- Pivot for a small latch under the web of a slide rail; permanent, and free to turn for the life of the slide.
- Latch: 1.5 mm thick, with a 5.4 mm hole.
- Rail web: 1.2 mm thick, with a 4.2 mm hole countersunk at 90° to 6 mm on the far side. A PC case lies flat against that side, so nothing may stand proud.
- On the latch side there is 5.5 mm of depth below the web, and a post passes 5.3 mm from the pivot axis.
- The latch pulls sideways with up to 100 N.
- Condensation is possible. 100,000 a year.

A plain rivet would clamp the latch as it is set. This one has a shoulder, 5.2 mm in diameter and 1.7 mm long, that seats on the web and leaves the 1.5 mm latch 0.2 mm of end play.

The head is 8 mm across and 1.4 mm thick. It overlaps the latch hole by 1.3 mm all round and clears the passing post by the same amount.

Above the shoulder the shank goes through the web and is pressed out to fill the 4.2 mm hole and the countersink, finishing 0.1 mm below the face so that the case lies flat. The program draws it in that state. It is headed with a straight shank, 4.1 mm across and 1.5 mm long, which enters the hole freely and holds the 20 mm³ that the set end takes. In shear the shank sees 100 / 13.9 = 7 N/mm², so soft steel will do, and soft steel is what sets well. I use C10C, cold-headed and then electro-galvanised.

The part in FreeCAD (millimetres):

```python
"""Latch rivet as set, head down; the latch side of the web is at z = 11.5."""

import FreeCAD as App
import Part
from FreeCAD import Vector

SLIDE_T = 12.7
INNER_T = 1.2
INNER_Z = SLIDE_T - INNER_T
RIVET_HOLE_D = 4.2
RIVET_SINK_D = 6
LATCH_T = 1.5
RIVET_HEAD_D, RIVET_HEAD_H, SHOULDER_D, SHOULDER_H, RIVET_SUNK = 8, 1.4, 5.2, LATCH_T + 0.2, 0.1

sink = (RIVET_SINK_D - RIVET_HOLE_D) / 2
seat, top = INNER_Z - SHOULDER_H, SLIDE_T - RIVET_SUNK

head = Part.makeCylinder(RIVET_HEAD_D / 2, RIVET_HEAD_H, Vector(0, 0, seat - RIVET_HEAD_H))
shoulder = Part.makeCylinder(SHOULDER_D / 2, SHOULDER_H, Vector(0, 0, seat))
shank = Part.makeCylinder(RIVET_HOLE_D / 2, SLIDE_T - sink - INNER_Z, Vector(0, 0, INNER_Z))
flare = Part.makeCone(
    RIVET_HOLE_D / 2, RIVET_SINK_D / 2 - RIVET_SUNK, top - (SLIDE_T - sink), Vector(0, 0, SLIDE_T - sink)
)
rivet = head.multiFuse([shoulder, shank, flare]).removeSplitter()

result = rivet
Part.show(result)
```
